On the elbow shaft of a palletizing robot, two taper roller bearings sit some way apart. One belongs to the lower arm, the other to a levelling rocker. This part keeps their inner rings at their distance and gives the seals between them something to run on.

- Shaft: Ø80, ground.
- Distance between the inner rings: 93 mm. Their faces reach out to at least Ø95.
- Two lip seals, 12 mm wide, sit in bores of Ø110 and Ø125. They occupy 8 to 20 mm and 78 to 90 mm from the first ring.
- An end plate clamps the whole stack with up to 60 kN.
- The housings swing to and fro round it, in dust.
- Quantity: 200 a year.

Length and bore follow from the neighbours; the outside is open. At Ø90 the sleeve stays on the rings' faces, which reach at least Ø95, and standard seals of 90 × 110 and 90 × 125 fit both bores.

That leaves a wall of 5 mm. Between their chamfers the end faces have 920 mm², so the clamp force gives 60,000 / 920 = 65 MPa, which tempered 42CrMo4 takes easily.

The piece is turned in one chucking, so that bore and outside run true, and faced to 93 mm. Tempered steel has only about 30 HRC, and dust under the lips would soon score it; in dust they need at least 55. So the piece is then gas nitrided, 0.3 mm deep, which hardly warps the thin wall; the track must still have at least 600 HV (55 HRC) once it is ground. Last, the seals' track is plunge ground, since turning marks would wear the lips; this takes no more than 0.05 mm off the radius. The bore is 0.06 mm over the shaft, so the sleeve slides on by hand. Small chamfers at both ends, with their edges rounded, are enough for the Ø125 seal, which arrives with its closed back first. The Ø110 seal is pushed on with its open side first, and its lip needs a lead-in from about Ø85, while the chamfer starts at Ø88. It therefore goes on over a fitting cone, slipped along the shaft against the sleeve's end.

The model, in CadQuery:

```python
"""Rocker sleeve."""

import cadquery as cq

ELBOW_BEARING = (80, 125, 29, 22)

SPIGOT = 9
MAIN_EAR = (72, 125)  # of the lower arm's and the wrist's fork
ROCKER_HUB = (192, 288)
ROCKER_SEAL = (90, 125, 12)
ROCKER_BEARING_Y, ROCKER_RIB = ROCKER_HUB[1] - SPIGOT, (114, 12)  # the hub's bearings stand back to back on a rib, to take the links' tilting moment
RIB_FAR = ROCKER_BEARING_Y - ELBOW_BEARING[2]
RIB_NEAR = RIB_FAR - ROCKER_RIB[1]
SLIP = 0.03  # added to the radius of the sleeve's bore


def sleeve(inside, outside, length):
    return (
        cq.Workplane("XY")
        .circle(outside / 2)
        .circle(inside / 2 + SLIP)
        .extrude(length)
        .edges("%CIRCLE")
        .edges(cq.selectors.RadiusNthSelector(-1))
        .chamfer(1)
        .edges("%CIRCLE")
        .edges(cq.selectors.RadiusNthSelector(0))
        .chamfer(0.5)
    )


MAIN_BEARING_Y = MAIN_EAR[1] - SPIGOT

result = sleeve(80, ROCKER_SEAL[0], RIB_NEAR - ELBOW_BEARING[2] - MAIN_BEARING_Y)
```
